One knee hinge of a leg exerciser has an angle sensor on its outer face, which needs a cover that also keeps the sensor from turning. The face is 46 mm in diameter, with two M3 threads 17 mm to each side of the axis. The hinge's 6 mm stop pin ends flush in the face, also 17 mm from the axis and 30 degrees round from one thread, and the cover must keep it in. The sensor lies on the face, centred on the axis. It is 22 mm in diameter and 6 mm thick, with a nose 4.8 mm wide, and as high from the face, that reaches 13 mm from the axis at right angles to the screws' line. An O-ring of 19 mm bore and 1.5 mm cord lies on its back. The lead leaves past the nose in a rubber sleeve 5.5 mm thick with 1 mm walls. Hands and bedding brush against the cover, and 400 are needed each year.

The cap has to hold four things by being screwed down: sensor, ring, lead and stop pin. Its flat underside covers the pin's end. I turn it from 6061-T6 to the face's 46 mm, 9 mm thick, with a chamfered rim for hands and bedding. It is black anodised.

The pocket is 22.2 mm wide and 7.2 mm deep. Over the 6 mm sensor that leaves 1.2 mm for a 1.5 mm ring, a squeeze of a fifth. The ring presses the sensor on the hinge and stops it from creeping. A floor of 1.8 mm remains.

A notch 5 x 5 mm is milled from the pocket to the rim. It takes the sensor's nose with 0.2 mm of play, which keys it against turning. Further out it squeezes the 5.5 mm sleeve by half a millimetre, so a pull on the lead does not reach the solder joints. Both screws are countersunk.

The part in build123d (millimetres):

```python
"""Sensor cap."""

from build123d import *

KNEE_R = 23
CAP_T, SENSOR_CAP_T, CAP_SCREWS = 3, 9, [(-17, 0), (17, 0)]
SENSOR_D = 22
LEAD_NOTCH = 5
SENSOR_POCKET = 7.2
CLEARANCE = {2: 2.4, 3: 3.4, 4: 4.5, 5: 5.5, 6: 6.6}
HIGH = (Align.CENTER, Align.CENTER, Align.MAX)


def turned(profile):
    """A solid about z from its outline (diameter, z), given from one end to the other."""
    with BuildPart() as piece:
        with BuildSketch(Plane.XZ):
            Polygon((0, profile[0][1]), *[(d / 2, z) for d, z in profile], (0, profile[-1][1]), align=None)
        revolve(axis=Axis.Z)
    return piece.part


def holes(places, d, depth, countersink=0):
    """Holes in the part being built."""
    with Locations(*places):
        Cylinder(d / 2, depth, align=HIGH, mode=Mode.SUBTRACT)
        if countersink:
            Cone(0, countersink / 2, countersink / 2, align=HIGH, mode=Mode.SUBTRACT)


def at_height(spots, z):
    return [Pos(x, y, z) for x, y in spots]


def from_below(spots, z):
    return [Pos(x, y, z) * Rot(180, 0, 0) for x, y in spots]


def sunk(size):
    """Countersink for an ISO 10642 head."""
    return 2.24 * size


def cap_outline(thickness):
    return [(2 * KNEE_R, 0), (2 * KNEE_R, thickness - 1), (2 * KNEE_R - 2, thickness)]


def make_knee_cap(thickness=CAP_T):
    with BuildPart() as cap:
        add(turned(cap_outline(thickness)))
        holes(at_height(CAP_SCREWS, thickness), CLEARANCE[3], thickness, sunk(3))
    return cap.part


with BuildPart() as cap:
    add(make_knee_cap(SENSOR_CAP_T))
    holes(from_below([(0, 0)], 0), SENSOR_D + 0.2, SENSOR_POCKET)
    Box(LEAD_NOTCH, 2 * KNEE_R, LEAD_NOTCH, align=(Align.CENTER, Align.MAX, Align.MIN), mode=Mode.SUBTRACT)

result = cap.part
```
